A lifter makes its vacuum with a jet of shop air that drags air along with it. Design the piece that forms the jet. Distances run forward from its seat on the body.
- Body: G1/4 thread, 12.5 deep; an O-ring seat 18 wide round its mouth; then a 10 mm bore.
- Suction port: from the side, centred at 22.
- Diffuser: its mouth, 6 wide, is at 26, narrowing to 4.
- Supply: 5 bar, from a male G1/4 fitting, 7 long, that seats 20 behind the datum.
- Flow: at most 200 L/min of free air.
- Suction wanted: about 80 kPa.
- Filtered air; removable with a spanner; 300 a year.

The throat sets the air bill. At 5 bar a 1.8 mm hole passes about 180 L/min, within the limit. A plain hole would let the air burst outward as it leaves. So the bore widens from 1.8 to 3 over the last 4.5 mm: an area ratio of 2.8, which brings the air down to about 0.3 bar absolute, near the pressure it has to work against.

The tip ends at 24, 2 mm short of the diffuser. The nose is 5 mm thick in the 10 mm bore and tapers to 4 at the tip, so drawn-in air gets round it.

It is turned from free-cutting brass hexagon, 22 across flats. Thread, seat and jet come in one chucking, so the jet points where the thread does. The 20 mm head covers the O-ring and holds the G1/4 inlet; a 3 mm bore feeds the throat.

CAD program (OpenSCAD, mm):

```openscad
// Nozzle. Origin: the face that seats on the venturi.

$fn = 96;

G14 = [13.16, 1.337];
PORT_DEEP = 12.5;
EDGE = 0.5;  // chamfer of turned pieces
NOZZLE_FLATS = 22;
NOZZLE_HEAD = 20;
NOZZLE_RELIEF = [11.2, 2.5];
NOZZLE_THREAD_END = 10;
NOZZLE_L = 24;
NOZZLE_NOSE = 5;
NOZZLE_FEED = 3;
NOZZLE_BORE = 1.8;
NOZZLE_LAND = 6;
// Laval nozzle: the bore widens to the exit
NOZZLE_EXIT = 3;
NOZZLE_CONE = 4.5;
NOZZLE_TIP = 4;
eps = 0.01;

// A hole going up from z = start; a blind one ends in the drill's point.
module drill(start, d, deep, point = false) {
    translate([0, 0, start])
        rotate_extrude()
            polygon([[0, -eps], [d / 2, -eps], [d / 2, deep],
                     [0, deep + (point ? 0.3 * d : 0)]]);
}

// The tap drill, and how far it goes for a thread of this depth.
function core_hole(thread, deep = 0) =
    [round(10 * (thread[0] - thread[1])) / 10,
     round(10 * (deep + 1.7 * thread[1])) / 10];

// A blind tapped hole, with the core drilled on under the tap's tip.
module tap(start, thread, deep, point = true) {
    core = core_hole(thread, deep);
    drill(start, thread[0], deep);
    drill(start, core[0], core[1], point);
}

module hexagon(flats, start, high) {
    translate([0, 0, start])
        linear_extrude(high)
            circle(r = flats / 2 / cos(30), $fn = 6);
}

// Hexagon bar with its corners turned off at both ends.
module turned_hexagon(flats, start, high) {
    r = flats / 2 - EDGE;
    end = start + high;
    drop = flats / 10;
    out = r + drop / tan(30);
    intersection() {
        hexagon(flats, start, high);
        rotate_extrude()
            polygon([[0, start], [r, start], [out, start + drop],
                     [out, end - drop], [r, end], [0, end]]);
    }
}

root = NOZZLE_RELIEF[0] / 2;
relief = NOZZLE_RELIEF[1];
crest = G14[0] / 2;
end = NOZZLE_THREAD_END;
nose = NOZZLE_NOSE / 2;

difference() {
    union() {
        rotate_extrude()
            polygon([[0, -eps], [root, -eps], [root, relief], [crest, relief],
                     [crest, end - crest + root], [root, end], [nose, end],
                     [nose, NOZZLE_L - 3], [NOZZLE_TIP / 2, NOZZLE_L], [0, NOZZLE_L]]);
        turned_hexagon(NOZZLE_FLATS, -NOZZLE_HEAD, NOZZLE_HEAD);
    }
    tap(-NOZZLE_HEAD, G14, PORT_DEEP);  // G1/4 port
    drill(-NOZZLE_HEAD, NOZZLE_FEED, NOZZLE_HEAD + NOZZLE_L - NOZZLE_LAND, point = true);
    // bore and exit cone
    rotate_extrude()
        polygon([[0, -NOZZLE_HEAD], [NOZZLE_BORE / 2, -NOZZLE_HEAD],
                 [NOZZLE_BORE / 2, NOZZLE_L - NOZZLE_CONE], [NOZZLE_EXIT / 2, NOZZLE_L],
                 [NOZZLE_EXIT / 2, NOZZLE_L + eps], [0, NOZZLE_L + eps]]);
}
```
